Under each foot of a walking machine is a pad that stays put on the ground while the leg swings over it. It must turn freely under 13 kN and press on the ground with no more than 0.5 MPa.

Datum: the underside of the foot's 48 mm thick block. The block holds a bronze bush of 60 mm bore, with a flange of 80 mm diameter that reaches 4 mm below the datum. A 7 mm thick O-ring round the flange needs a 6 mm gap between pad and block. The ground is 24 mm below the datum, with an 8 mm rubber sole glued under the pad. The foot's runners pass 3 mm below the datum.

On top, a washer and an M16 bolt hold the pad in the block, with 0.4 mm end play in all. Mud, water and grease. Six a year.

At 200 mm diameter, 13 kN gives 0.41 MPa on the ground. Sole and O-ring leave exactly 10 mm for the plate, which also stays 3 mm below the runners. Taken as wedges held at the shoulder round the stub, it sees about 90 MPa, so I use S355.

Plate and stub are turned as one piece, because a welded stub would have its joint where the bending is greatest. The stub is 59.86 mm, which runs in the 60 mm bush. At its foot a shoulder rises 1.8 mm above the plate and meets the bush's flange, so the O-ring keeps its gap. The shoulder carries 13 kN on about 1,760 mm², or 7.4 MPa.

The stub ends 0.2 mm above the block. The washer therefore clamps on the stub and not on the block, and the pad stays free. The M16 thread is 36 mm deep, and zinc protects the steel.

CAD program (CadQuery, mm):

```python
"""Foot pad. Z = 0 is the underside of the plate, 16 mm below the datum under the block; the stub points up."""

import cadquery as cq

JOURNAL = 0.14  # off a shaft that runs in a bush: pressing the bush in takes up about half
LEAD_IN = 1
ANKLE_Z = 155
RAM_THREAD = 36
BLOCK_T = 48
BLOCK_Z = -131
PAD_D, PAD_T, SOLE_T = 200, 10, 8  # stays put on the ground while the leg swings over it
PAD_BUSH_BORE, PAD_BUSH_FLANGE_D, PAD_BUSH_FLANGE_T = 60, 80, 4
PAD_PLAY = 0.2  # play: at each end
PAD_SHOULDER = ANKLE_Z + BLOCK_Z - SOLE_T - PAD_BUSH_FLANGE_T - PAD_PLAY
PAD_TOP = ANKLE_Z + BLOCK_Z - SOLE_T + BLOCK_T + PAD_PLAY


def turned(profile):
    """A round piece about Z from its half section of (diameter, z)."""
    return (
        cq.Workplane("XZ")
        .polyline([(d / 2, z) for d, z in profile])
        .close()
        .revolve(360, (0, 0), (0, 1))
    )


PAD_STUB = PAD_BUSH_BORE - JOURNAL
PAD_PROFILE = [(0, 0), (PAD_D, 0), (PAD_D, PAD_T - 1), (PAD_D - 2, PAD_T), (PAD_BUSH_FLANGE_D, PAD_T), (PAD_BUSH_FLANGE_D - 2, PAD_SHOULDER),
               (PAD_STUB, PAD_SHOULDER), (PAD_STUB, PAD_TOP - LEAD_IN), (PAD_STUB - 2 * LEAD_IN, PAD_TOP), (0, PAD_TOP)]

blank = turned(PAD_PROFILE)
pad = blank.faces(">Z").workplane(origin=(0, 0, PAD_TOP)).hole(16, RAM_THREAD)  # M16

result = pad
```
